An air cylinder's piston lands on a soft ring at each end of its stroke. Both ends use the same ring. Datum: the floor of its pocket.

- Pocket: 25.2 wide, 1.5 deep, with an undercut 26.4 wide and 0.9 high at the floor; the ring must hold there by itself
- Through the middle: a 16 mm rod at one end, a 13 mm screw head at the other
- The stop face lies at 2.5, where flat metal strikes it
- 0.29 J per stop, then up to 804 N at rest
- Air must lift the 32 mm piston off again at 0.1 MPa, arriving from outside the ring
- -10 to 60 °C, lightly greased air, millions of stops
- 20,000 a year

TPU is elastic, wears well and can be injection moulded, which suits 20,000 small rings a year. One shape fits both pockets.

The ring is 25 outside and 18 inside, so it clears the rod by 1 mm. A bead at its foot, 26.2 wide and 0.7 high with a chamfered edge, snaps into the undercut, so no adhesive is needed.

Four notches, 2 wide and 0.6 deep, cross the stop face. Without them the ring could seal against the piston, and air from outside would press on only 313 mm² of it: 31 N at 0.1 MPa, instead of 80 N on the full 804 mm² at the screw's end or 60 N on the 603 mm² round the rod.

About 208 mm² of face remains, so 804 N presses it with 3.9 MPa. The energy it can take over millions of stops is to be tested.

CAD program (CadQuery, mm):

```python
"""Bumper."""

import cadquery as cq

EDGE = 0.3  # edge break
BUMPER_OD = 25
BUMPER_ID = 18
BUMPER_T = 2.5
BUMPER_NOTCHES, NOTCH_W, NOTCH_DEPTH = 4, 2, 0.6
BEAD_D, BEAD_T = 26.2, 0.7  # snaps into the undercut of its pocket

bumper = (
    cq.Workplane("XY")
    .circle(BEAD_D / 2)
    .extrude(BEAD_T)
    .edges("<Z")
    .chamfer(EDGE)
    .union(cq.Workplane("XY").circle(BUMPER_OD / 2).extrude(BUMPER_T))
    .faces(">Z")
    .workplane()
    .hole(BUMPER_ID)
)

# Notches pass air to the whole piston face
bumper = (
    bumper.faces(">Z")
    .workplane()
    .polarArray((BUMPER_OD + BUMPER_ID) / 4, 0, 360, BUMPER_NOTCHES)
    .rect(BUMPER_OD - BUMPER_ID, NOTCH_W)
    .cutBlind(-NOTCH_DEPTH)
)

result = bumper
```
